Three heating elements in an oven are wired in star, and we need the conductor that joins their common ends. These are M4 studs in a vertical line, 80 apart, each 8 long above its collar. The top stud also takes the neutral's ring lug, 0.8 thick. Every stud gets a toothed washer of 0.5 and a nut of 3.2.

The current is 6.5 A at most. Live studs of the other ends stand 40 to the side, an earthed post 80 above the top stud, and an earthed panel 20 behind. The studs sit on the elements' cold ends, which are 8.5 thick and stand 105 free beyond their glands in the oven's liner. The liner heats to 200 °C and spreads the outer two by up to 0.5 mm. The air there is warm. Make 600 a year.

Copper would conduct better, but at 6.5 A it isn't needed. A strip of 304, 12 wide and 0.8 thick, has about 12 milliohm over its 160 mm, so it makes 6.5² x 0.012 = 0.5 W. It won't corrode in warm air and matches the stainless studs and nuts.

The blank is laser-cut with round ends, which leaves no corners toward the neighbouring terminals, and then passivated. Sideways it keeps about 30 mm from the other live nuts.

Its three holes are 4.5 on M4 studs. That gives 0.25 mm each way for fitting. Under tight nuts the link can't slide, so the spread bends the outer cold ends by 0.25 mm each. Even if they were solid steel, that would take only 3 x 193 000 x 256 x 0.25 / 105³ = 32 N, with 56 N/mm² at their roots, which link and elements bear easily. On the top stud, link, lug, washer and nut add up to 5.3 of the 8 mm, so the nut is fully engaged.

The part in OpenSCAD (millimetres):

```openscad
// Star link.

$fn = 96;

CLEAR_4 = 4.5;  // ISO 273, medium
HEATER_COUNT = 3;
HEATER_PITCH = 80;
STAR_LINK_W = 12;
LUG_T = 0.8;

eps = 0.01;

// Holes in the link, one under each fastener
module drill(d) {
    for (i = [0 : HEATER_COUNT - 1])
        translate([0, (i - (HEATER_COUNT - 1) / 2) * HEATER_PITCH, -eps])
            cylinder(d = d, h = LUG_T + 2 * eps);
}

module link() {
    difference() {
        linear_extrude(LUG_T)
            hull()
                for (side = [-1, 1])
                    translate([0, side * (HEATER_COUNT - 1) * HEATER_PITCH / 2])
                        circle(d = STAR_LINK_W);
        drill(CLEAR_4);
    }
}

link();
```
